- Turns a robot's arm: it takes torque from a coupling inside the torso and carries the arm outside.
- Datum: the frame's outer face, on the shaft's axis; z outward (mm).
- Coupling hub: 8 mm bore, z 26 to 36, M4 set screw at z 31.
- Two 6201 bearings (12 x 32 x 10) at z 41 to 51 and 57 to 67, with a spacer between their inner rings.
- Stop lugs in the housing: z 67 to 75, 16.5 to 22 from the axis. The shaft must bring something against them.
- Opening in the torso: 25 mm across.
- Arm plate: 5 mm thick, its mid plane on the axis, from z 101 outward. It has holes for M4 at z 116 and 130 and for 4 mm dowels at z 107 and 139. The arm leaves room to z 155.
- Loads: 50 N in any direction at the arm's tip, 324 from the axis; at most 7.5 N m through the coupling.
- 600 a year.

Side loads decide the size. 50 N at the tip is 16.2 N m of bending, and at the outer bearing the shaft can only be 12 mm: 16,200 / 170 = 95 MPa, beside a sharp step. I use 42CrMo4 bar that is bought quenched and tempered, so there is margin for the notch and no hardening after turning. The 8 mm coupling end, with its flat for the set screw, sees about 90 MPa in shear at 7.5 N m.

Outside the bearings the shaft grows to 20 mm, which passes the 25 mm opening. A 17 mm collar meets the outer bearing's inner ring, and a circlip behind the inner bearing holds the set together.

From z 99 a flat is milled 2.5 mm below the axis, so the 5 mm plate lies centred on it. It has two M4 threads and two dowel holes 32 mm apart. The dowels take a sideways pull, 506 N each. The screws clamp the plate, and hold it when the arm is pulled forward or back: 16,200 / 9.7 / 2 = 835 N each.

A cross hole at z 72.5 takes a hardened 6 mm pin that meets the lugs.

The model, in OpenSCAD:

```openscad
// Shoulder shaft.

$fn = 96;

MOTOR_SHAFT = 8;
BEARING_6201 = [12, 18.4, 32, 10];
PRESS = 0.01;
PIN_PRESS = 0.03;
DOWEL_D = 4;
HOUSING_L = 67;
SHOULDER_SEAT = 41;
CROSS_PIN_Z = 72.5;
CROSS_PIN_D = 6;
COUPLING_L = 30;
COUPLING_HUB = 10;
COUPLING_Z = 6;
SHAFT_SEAT = MOTOR_SHAFT / 2 - 0.5;
HOME_Z = COUPLING_Z + COUPLING_L - COUPLING_HUB / 2;
SHAFT_D = 20;
SHAFT_START = COUPLING_Z + COUPLING_L - COUPLING_HUB;
SHAFT_END = 146;
SHAFT_FLAT = 99;
SHAFT_HOLES = [116, 130];
SPINE_DOWELS = [107, 139];
SPINE_T = 5;
eps = 0.1;

// The profile of a plain diameter with chamfered ends.
function plain(d, start, end, edge = 0.5) =
    [[d - 2 * edge, start], [d, start + edge], [d, end - edge], [d - 2 * edge, end]];

CLIP_Z = SHOULDER_SEAT - 1.2;  // groove for a circlip DIN 471 12 x 1
SHAFT_STEP = SHOULDER_SEAT - 4;
SHAFT_OUTSIDE = concat(
    [
        [MOTOR_SHAFT - 1, SHAFT_START],
        [MOTOR_SHAFT, SHAFT_START + 0.5],
        [MOTOR_SHAFT, SHAFT_STEP],
        [11, SHAFT_STEP],
        [BEARING_6201[0] + PRESS, SHAFT_STEP + 0.8],
        [BEARING_6201[0] + PRESS, HOUSING_L],
        [17, HOUSING_L],
        [17, HOUSING_L + 1]
    ],
    plain(SHAFT_D, HOUSING_L + 1, SHAFT_END)
);
SHAFT_GROOVE = [11.5, CLIP_Z, 1.1];

// A block between two values on each axis.
module slab(x, y, z) {
    translate([x[0], y[0], z[0]])
        cube([x[1] - x[0], y[1] - y[0], z[1] - z[0]]);
}

// A round piece from its outer profile, as [diameter, z] with z rising.
module turned(outside) {
    rotate_extrude()
        polygon(concat(
            [[0, outside[0][1]]],
            [for (p = outside) [p[0] / 2, p[1]]],
            [[0, outside[len(outside) - 1][1]]]
        ));
}

module groove(d, start, width) {
    translate([0, 0, start])
        difference() {
            cylinder(d = d + 6, h = width);
            translate([0, 0, -eps])
                cylinder(d = d, h = width + 2 * eps);
        }
}

// A hole right through the shaft at height z, along y turned by angle.
module pierce(d, z, angle = 0) {
    translate([0, 0, z])
        rotate([90, 0, angle])
            cylinder(d = d, h = 2 * SHAFT_D, center = true);
}

difference() {
    turned(SHAFT_OUTSIDE);
    groove(SHAFT_GROOVE[0], SHAFT_GROOVE[1], SHAFT_GROOVE[2]);
    slab([-SHAFT_D, SHAFT_D], [-SPINE_T / 2, SHAFT_D], [SHAFT_FLAT, SHAFT_END + eps]);
    slab([-SHAFT_D, SHAFT_D], [SHAFT_SEAT, SHAFT_D], [SHAFT_START - eps, HOME_Z + 4]);
    for (z = SHAFT_HOLES)
        pierce(4, z);
    for (z = SPINE_DOWELS)
        pierce(DOWEL_D - PIN_PRESS, z);
    pierce(CROSS_PIN_D - PIN_PRESS, CROSS_PIN_Z, 90);
}
```
